- Carries an electric screwdriver on a vertical miniature guide, above a second, lower carriage on the same rail.
- Datum: front face of the guide blocks, y forward; x from the rail's middle; z from the slide's foot.
- Guide block: 27 wide, four M3 threads 3.5 deep on a 20 × 20 square about z = 83.5.
- Lower carriage: 30 wide, 8 thick from y = 0, top at z = 56. It must be able to rise 10 and then stop against this part.
- A 5 mm spring from that carriage ends at x = 0, y = 4, z = 74.
- Driver's clamp: top face at z = 23, two M4 screws from below at x = ±5, y = 14, and two 3 mm dowels at x = ±11.5.
- Driver's axis at y = 55. Thrust about 30 N, torque 0.35 N·m.
- A fixed cover begins at y = 23.8.
- Yearly need: 300.

The plate must reach down past a carriage that moves behind it, so its section is stepped. The upper part is 19 mm thick and bolts to the guide block. Below z = 66 only a 10 mm leg goes on, standing 9 mm forward, which leaves 1 mm to the lower carriage. The step itself, at z = 66, is the stop after 10 mm of rise, and an 8 mm deep bore in it seats the spring.

It is milled from 6061 and anodised. A lip 1.5 mm high lies against the side of the guide block and sets the plate square without measuring.

The M3 heads are sunk 6 mm. That leaves 13 mm under them, so a 16 mm screw enters the block by 3 mm of its 3.5.

At the leg's foot, between the threads and dowels, about 16 × 10 mm of metal is left. Thrust gives 30 N × 41 mm there, under 5 MPa. The front face at 19 mm clears the cover by 4.8 mm.

The model, in CadQuery:

```python
"""Driver plate. Forward is -y here, not +y as in the brief; x and z are the brief's. The yoke is the lower carriage."""

import cadquery as cq


def both(half, middle=0):
    return (middle - half, middle + half)


def grid(across, along):
    return [(a, b) for a in across for b in along]


def shifted(points, by):
    return [(a + by[0], b + by[1]) for a, b in points]


PITCH = {3: 0.5, 4: 0.7, 5: 0.8, 6: 1.0, 8: 1.25, 10: 1.5}
CLEAR = {3: 3.4, 4: 4.5, 5: 5.5, 6: 6.6, 8: 9.0, 10: 11.0}
COUNTERBORE = {3: (6.0, 3.2), 4: (7.5, 4.2), 5: (9.5, 5.2), 6: (11.0, 6.2), 8: (14.0, 8.2)}  # for ISO 4762 heads
PRESS = 0.02
PIN = 3  # the small dowels of the floating tool
PIN_TIGHT = PIN - PRESS
MINI_BLOCK = (34.7, 27, 13)
LONG_BLOCK_HOLES = grid(both(10), both(10))
DRIVER_BLOCK_Z = 83.5
NOZZLE_FLOAT = 10
GUIDE_LIP = 1.5  # yoke and driver plate lie against the reference sides of their blocks
PLATE_SINK = 6
YOKE_W = MINI_BLOCK[1] + 2 * GUIDE_LIP
YOKE_T = 8
YOKE_Z = (-60, 56)
PLATE_T, PLATE_PAD, PLATE_TOP, PLATE_SCREWS, PLATE_PINS = 10, 9, 101, both(5), both(11.5)
SEAT_D = 5.4
PLATE_SEAT = 8
PIN_SEAT = 6  # depth of the dowel holes in the plate's foot
GRIP_Z = 1
SEAT_T = 10
GRIP_T = 12
GRIP_TOP = GRIP_Z + SEAT_T + GRIP_T


def tap(body, points, m, depth):
    """A blind thread, drilled three pitches deeper."""
    core = round(m - PITCH[m] + 0.01, 1)
    return (
        body.pushPoints(points).circle(m / 2).cutBlind(depth)
        .pushPoints(points).circle(core / 2).cutBlind(depth + 3 * PITCH[m])
    )


PAD_Z = YOKE_Z[1] + NOZZLE_FLOAT

front = -PLATE_PAD - PLATE_T
plate = (
    cq.Workplane("YZ")
    .polyline([
        (front, GRIP_TOP),
        (-PLATE_PAD, GRIP_TOP),
        (-PLATE_PAD, PAD_Z),
        (0, PAD_Z),
        (0, PLATE_TOP),
        (front, PLATE_TOP),
    ])
    .close()
    .extrude(YOKE_W / 2, both=True)
)
guide_lip = cq.Workplane("XY", origin=(YOKE_W / 2 - GUIDE_LIP, 0, PAD_Z)).box(
    GUIDE_LIP, GUIDE_LIP, PLATE_TOP - PAD_Z, centered=False
)
plate = plate.union(guide_lip)

plate = (
    plate.copyWorkplane(cq.Workplane("XZ", origin=(0, front, 0)))
    .pushPoints(shifted(LONG_BLOCK_HOLES, (0, DRIVER_BLOCK_Z)))
    .cboreHole(CLEAR[3], COUNTERBORE[3][0], PLATE_SINK)
)

foot = plate.copyWorkplane(cq.Workplane("XY", origin=(0, 0, GRIP_TOP)))
plate = (
    tap(foot, grid(PLATE_SCREWS, (front + PLATE_T / 2,)), 4, 9)
    .pushPoints(grid(PLATE_PINS, (front + PLATE_T / 2,)))
    .circle(PIN_TIGHT / 2)
    .cutBlind(PIN_SEAT)
)

plate = (
    plate.copyWorkplane(cq.Workplane("XY", origin=(0, 0, PAD_Z)))
    .pushPoints([(0, -YOKE_T / 2)])
    .circle(SEAT_D / 2)
    .cutBlind(PLATE_SEAT)
)

result = plate
```
